A breaker is held closed by a latch whose roller stands behind the flat face of a hardened sector, 10 mm thick. The roller turns on a 7.94 mm pin between two cheeks 8 mm apart, whose rounded ends reach 8.5 mm from the pin's axis; the sector overlaps both cheeks by 1 mm. The end of the latch plate is 11.2 mm from the same axis. At 320 N m on the main shaft the sector presses with 4.9 kN. On tripping, the roller must roll off under load, quickly and with little friction, for 10,000 operations without regular greasing. A lined bush, 8 × 10 × 6 mm, is available for the pin. 600 a year.

The roller must stand proud of the cheeks, since the sector is wider than the gap between them, yet clear the latch plate. A diameter of 20 mm gives 1.5 mm and 1.2 mm.

Its width is 7.8 mm, so it has 0.1 mm of play at each cheek. Against the sector's flat face 4.9 kN makes a contact pressure of about 1.6 GPa. That calls for bearing steel, hardened right through to 60 HRC; soft steel would take a dent and trip unevenly.

The bore is 9.97 mm, to press in the 10 mm lined bush, which runs on the pin without grease at 4900 / (8 × 6) = 102 MPa. The blank is turned, hardened, then ground outside and in the bore, because rim and bush must run true. Chamfers of 0.3 mm keep the hard edges from chipping.

The model, in FreeCAD:

```python
"""Trip roller."""

import FreeCAD as App
import Part
from FreeCAD import Vector

GRIP = 0.03
LATCH_T = 8
TRIP_NOSE_R = 10
TRIP_PIN_D = 8
TRIP_ROLLER_W, TRIP_ROLLER_BUSH = LATCH_T - 0.2, (10, TRIP_PIN_D, 6)


def make_tube(outside, bore, length):
    return Part.makeCylinder(outside / 2, length).cut(Part.makeCylinder(bore / 2, length))


roller = make_tube(2 * TRIP_NOSE_R, TRIP_ROLLER_BUSH[0] - GRIP, TRIP_ROLLER_W)
roller = roller.makeChamfer(0.3, [e for e in roller.Edges if isinstance(e.Curve, Part.Circle)])

result = roller
Part.show(result)
```
